This dry box holds a pool robot's motors and controller at 3 m depth, 4,000 a year. Datum: the robot's centre, z from the ground.

Two gearmotors, 36 mm across and 97 long, lie along x at z 113. Their seal housings bear inside the ends at x ±153.3, with flanges 40 across, flats 34 apart, and M20 spigots with 21 x 2 O-rings. Each gives up to 4.4 N m. A pump motor, 63 across and 92 long, hangs at the centre; its housing bears at z 184, with flats 58 apart, an M32 spigot and a 33 x 2 O-ring. The spigots' nuts close 7 mm outside those faces. All flats face ±y and run 6 mm inward from the same faces.

A board, 78 x 72, hangs at x -75, z 172, on four 2.9 mm screws, 70 apart along x and 60 along y. An M16 socket leaves the top at x 76. A lid with a 4 mm wide gasket closes the bottom at z 72. The body's walls, at x ±182.3, take two 3.5 mm screws each at y ±22, z 86. The box enters from below; y may reach ±62.

At 3 m the water presses with 0.029 MPa. I choose polypropylene with 30% glass: it takes up hardly any water and is stiff enough for flat walls. Moulding forms the ports, bosses and ribs together.

Motors and board fit in an outside of 316 x 94 x 116 mm. A long wall spans 112 mm between ceiling and lid. With 4 mm, a strip 1 mm wide sees 46 N mm, or 17 MPa. Four outside ribs on each long wall stiffen it, but they stand only 4 mm proud: at x ±72, where one rib serves 96 mm of wall, its tip sees about 41 MPa in compression. The material breaks at about 80 MPa, so both hold. Water pressure also pushes the lid on.

An 11 mm flange carries 18 lid screws, 48 mm apart along the sides, which keeps the gasket evenly squeezed. Each port is thickened to 7 mm and has its O-ring's seat at the outer end, where the nut shuts it.

The drives' 4.4 N m acts on flats 21 mm long, so about 210 N presses on the ribs beside them. Those ribs run up to the ceiling. Gusseted bosses reach out to the body's walls. A narrow slide at each end forms the drive's port and these bosses.

CAD program (CadQuery, mm):

```python
"""Motor box."""

import math
import cadquery as cq

DRAFT = 0.6  # degrees on mouldings
PILOT_SMALL, PILOT = 2.3, 2.8  # for tapping screws 2.9 and 3.5
BOSS_SMALL, BOSS = 6.4, 8
DRIVE_Z = 113
BOOT_X = 76
BOX_X, BOX_Y, BOX_R, BOX_WALL, BOX_Z, BOX_TOP, BOX_FLANGE = 158, 47, 14, 4, 72, 188, 11
BOX_SCREWS, BOX_END, LID_BOSS, LID_PITCH = [(22, 86), (-22, 86)], 182.3, 13, 48
LID_SCREWS = [(LID_PITCH * k, s * (BOX_Y + 6.5)) for k in range(-3, 4) for s in (1, -1)] + [(s * (BOX_X + 6.5), y) for s in (1, -1) for y in (33, -33)]
HOUSING_KEY = 6
PORT_L = 7
PORT_CORD = 2
PORT_GROOVE = 3
PAD_X, CEILING = BOX_X - BOX_WALL - 0.7, BOX_TOP - BOX_WALL  # the flanges sit here
DRIVE_FLANGE = 40
DRIVE_FLATS = 34
DRIVE_THREAD = 20
PUMP_FLATS = 58
PUMP_THREAD = 32
CONTROLLER_X = -75
CONTROLLER_Z = 172
CONTROLLER_HOLES = [(x, y) for x in (35, -35) for y in (30, -30)]


def lean(length, angle=DRAFT):
    """How far a drafted face moves over a length."""
    return abs(length) * math.tan(math.radians(angle))


def outline(inset=0, z=0):
    """The rounded rectangle of the box, set in by inset, at height z."""
    core = cq.Workplane(origin=(0, 0, z)).rect(2 * (BOX_X - BOX_R), 2 * (BOX_Y - BOX_R))
    return core.offset2D(BOX_R - inset).val()


def block(z0, z1, inset, edge):
    """The outline drawn up from z0 to z1 with draft, its far edge rounded."""
    solid = cq.Solid.makeLoft([outline(inset, z0), outline(inset + lean(z1 - z0), z1)], True)
    return cq.Workplane(obj=solid).faces(">Z").edges().fillet(edge)


def boss(d, z0, z1, draft=DRAFT):
    """A round boss, d across at its root z0."""
    way = cq.Vector(0, 0, math.copysign(1, z1 - z0))
    return cq.Solid.makeCone(d / 2, d / 2 - lean(z1 - z0, draft), abs(z1 - z0), cq.Vector(0, 0, z0), way)


def pilot(d, mouth, floor):
    """The cored hole of a tapping screw, d across where the screw grips."""
    return boss(d + 0.1, mouth, floor, 0.55)


def rib(x0, x1, t, z0, z1, draft=DRAFT, y=0):
    """A rib along x from x0 to x1, t thick at its root z0."""
    root = cq.Plane(((x0 + x1) / 2, y, z0), (1, 0, 0), (0, 0, math.copysign(1, z1 - z0)))
    return cq.Workplane(root).rect(x1 - x0, t).extrude(abs(z1 - z0), taper=draft).val()


def at(places, shape):
    """Copies of a shape, one at each place."""
    return cq.Workplane().pushPoints(places).eachpoint(lambda place: shape.moved(place))


def turn(angle, x=0, y=0):
    """A place at x, y, turned about z."""
    return cq.Location((x, y, 0), (0, 0, 1), angle)


RIGHT = cq.Location(cq.Plane((0, 0, 0), (0, 1, 0), (1, 0, 0)))  # z runs out along +x
LEFT = cq.Location(cq.Plane((0, 0, 0), (0, -1, 0), (-1, 0, 0)))
SIDES = (LEFT, RIGHT)
BOX_RIBS = [LID_PITCH * (k + 0.5) for k in range(-3, 3)]
BOARD_SCREWS = [(CONTROLLER_X + x, y) for x, y in CONTROLLER_HOLES]


def port_boss(thread):
    """Round the hole of a seal housing; z starts at the face that its flange sits on."""
    return boss(thread + 11.5, 2, PORT_L)


def port(thread):
    """The hole of a seal housing, with the seat of its O-ring."""
    land, floor = (thread + 1) / 2, PORT_L - PORT_GROOVE
    seat = land + 0.77 * PORT_CORD
    profile = [(0, 0), (land + 0.06, 0), (land + 0.11, floor), (seat, floor), (seat + 0.03, PORT_L - 0.6), (seat + 0.35, PORT_L), (0, PORT_L)]
    return cq.Workplane("XZ").polyline(profile).close().revolve(360, (0, 0, 0), (0, 1, 0)).val()


GLAND_D = 16

tall, rim = BOX_TOP - BOX_Z, BOX_Z + BOX_WALL
drives, pump = [side * cq.Location((0, DRIVE_Z, PAD_X)) for side in SIDES], [(0, 0, CEILING)]
side_screws = [side * cq.Location((x, y, 0)) for side in SIDES for x, y in BOX_SCREWS]

flange = cq.Solid.makeLoft([outline(inset, z) for z, inset in ((BOX_Z, -BOX_FLANGE), (rim - 0.3, 0.1 - BOX_FLANGE), (rim, 1))], True)
box = block(BOX_Z, BOX_TOP, 0, 7).union(cq.Workplane(obj=flange))

box = box.union(at(LID_SCREWS, boss(BOSS, BOX_Z, BOX_Z + LID_BOSS)))
lid_ribs = [turn(180 * (x < 0) if abs(x) > BOX_X else math.copysign(90, y), x, y) for x, y in LID_SCREWS]
box = box.union(at(lid_ribs, rib(-8, -3, 2.6, BOX_Z, BOX_Z + 12)))

# ribs against the water's pressure
wall_ribs = [turn(a, x) for x in BOX_RIBS if abs(x) > LID_PITCH for a in (90, 270)]
box = box.union(at(wall_ribs, rib(BOX_Y - 3, BOX_Y + 4, 3, BOX_Z, BOX_Z + 0.8 * tall)))

# bosses with gussets down to the flange
gusset = cq.Solid.makeLoft(
    [
        cq.Workplane(origin=(0, low / 2, x)).rect(2 * w, -low).val()
        for x, w, low in ((BOX_X - 2, 1.6, -13.5), (BOX_END - 2, 1.3, -4))
    ],
    True,
)
box = box.union(at(side_screws, boss(BOSS + 0.4, BOX_X - 2, BOX_END))).union(at(side_screws, gusset))

box = box.union(at(drives, port_boss(DRIVE_THREAD))).union(at(pump, port_boss(PUMP_THREAD)))
box = box.cut(block(BOX_Z, CEILING, BOX_WALL, 3))

# square seat of each drive housing
seat = cq.Workplane().box(DRIVE_FLATS + 2, DRIVE_FLANGE, 2, centered=(True, True, False)).val()
box = box.union(at(drives, seat))

# ribs beside the housings' flats take the motors' torque
ends = [turn(0), turn(180)]
for s in (1, -1):
    box = box.union(at(ends, rib(PAD_X - HOUSING_KEY - 0.2, PAD_X + 2, 4, CEILING + 1, DRIVE_Z - 15, 0.52, s * (DRIVE_FLATS / 2 + 1.55))))
box = box.union(at(ends, rib(-13, 13, 3, CEILING + 1, CEILING - HOUSING_KEY + 0.5, y=PUMP_FLATS / 2 + 1.6)))

box = box.union(at(BOARD_SCREWS, boss(BOSS_SMALL, CEILING + 1, CONTROLLER_Z)))
box = box.cut(at(BOARD_SCREWS, pilot(PILOT_SMALL, CONTROLLER_Z, CEILING)))
box = box.cut(at(drives, port(DRIVE_THREAD))).cut(at(pump, port(PUMP_THREAD)))
box = box.cut(at(side_screws, pilot(PILOT, BOX_END, BOX_X)))
box = box.cut(at([(BOOT_X, 0)], boss(GLAND_D + 0.3, BOX_TOP, CEILING, 1)))
box = box.cut(at(LID_SCREWS, pilot(PILOT, BOX_Z, BOX_Z + LID_BOSS)))

result = box
```
